The shaft in a wheelchair's wheel motor carries the rotor and joins a brake at one end to a gearbox at the other. Zero is the gearbox-side face of its bearing; plus is toward the gearbox.

- Bearing: 6001, from -8 to 0, inner ring 17.1 mm across. It is the only one in the housing; the gearbox's input carries the other end.
- Rotor: from 9 to 27, bore 14 mm, keyway 5 mm. It is glued to the shaft, so that it can't creep toward the gearbox.
- Gearbox input: starts at 28, bore 10 mm and open to 39.5, keyway 3 mm. It mustn't be pushed endways.
- Brake hub: from -12 to -22, bore 10 mm, keyway 3 mm, glued too. The brake's inside ends at -23.
- Torque: 3.3 N m at the peak, both ways; the brake holds 2.5 N m.
- Speed about 1,275 rpm.

Quantity: ten a year.

Three bores and a bearing in a row give a stepped shaft, turned from C45 at both ends. It is 61.5 mm long.

The thickest step, 17 mm across from 0 to 9, is a collar. The bearing's inner ring rests on one side of it and the rotor on the other, so both find their place without spacers. From there the shaft steps down each way, and every piece slides on from its own end.

The 12 mm journal is ground for a light press fit. At the gearbox the shoulder stops at 27.7, 0.3 mm short of the input, so the shaft can't push it.

Keys carry the torque. The worst is the 3 mm key in the gearbox: 3.3 N m at 5 mm radius is 660 N, or about 110 MPa on its side, which C45 bears. All three keyseats face the same way, so they are milled in one setting.

CAD program (CadQuery, mm):

```python
"""Rotor shaft, along z, with plus toward the gearbox. The brief's zero, the bearing's face, is at z = -55 here (DRUM_FLOOR_Z)."""

from math import hypot
import cadquery as cq

DRUM_FLOOR_Z = -55
STACK = (-46, -28)
ROTOR_BORE = 14
SHAFT_D, SHAFT_ENDS, SHAFT_COLLAR_R = 10, (-77.5, -16), 8.5
TIGHT = 0.005
END_FLOAT = 0.3
KEYS = {"Rotor": (ROTOR_BORE, -37, 14), "Pinion": (SHAFT_D, -21.5, 8), "Brake": (SHAFT_D, -72, 8)}  # shaft, middle and length
KEY_SIZES = {10: (3, 1.8, 1.4), 14: (5, 3, 2.3)}  # DIN 6885 A: width, depth in the shaft and in the hub
INPUT_Z = -27
BRAKE_HUB_Z = -67
SHAFT = [(0, SHAFT_ENDS[0]), (SHAFT_D / 2 - 0.012, SHAFT_ENDS[0], 0.5), (SHAFT_D / 2 - 0.012, BRAKE_HUB_Z), (6 + TIGHT, BRAKE_HUB_Z, 0.5), (6 + TIGHT, DRUM_FLOOR_Z),
         (SHAFT_COLLAR_R, DRUM_FLOOR_Z), (SHAFT_COLLAR_R, STACK[0]), (ROTOR_BORE / 2 - 0.012, STACK[0]), (ROTOR_BORE / 2 - 0.012, INPUT_Z - END_FLOAT, 0.5),
         (SHAFT_D / 2 - 0.012, INPUT_Z - END_FLOAT), (SHAFT_D / 2 - 0.012, SHAFT_ENDS[1], 0.5), (0, SHAFT_ENDS[1])]


def chamfered(outline):
    """The corners of an outline, each with its chamfer."""
    points = []
    for i, (r, z, *size) in enumerate(outline):
        for other in (outline[i - 1], outline[(i + 1) % len(outline)]) if size else ():
            share = size[0] / hypot(other[0] - r, other[1] - z)
            points.append((r + (other[0] - r) * share, z + (other[1] - z) * share))
        points += [] if size else [(r, z)]
    return points


shaft = cq.Workplane("XZ").polyline(chamfered(SHAFT)).close().revolve(360, (0, 0, 0), (0, 1, 0))
for d, middle, length in KEYS.values():
    width, in_shaft, _ = KEY_SIZES[d]
    keyway = cq.Workplane("ZX").workplane(offset=d / 2 - in_shaft).center(middle, 0).slot2D(length, width).extrude(width)
    shaft = shaft.cut(keyway)

result = shaft
```
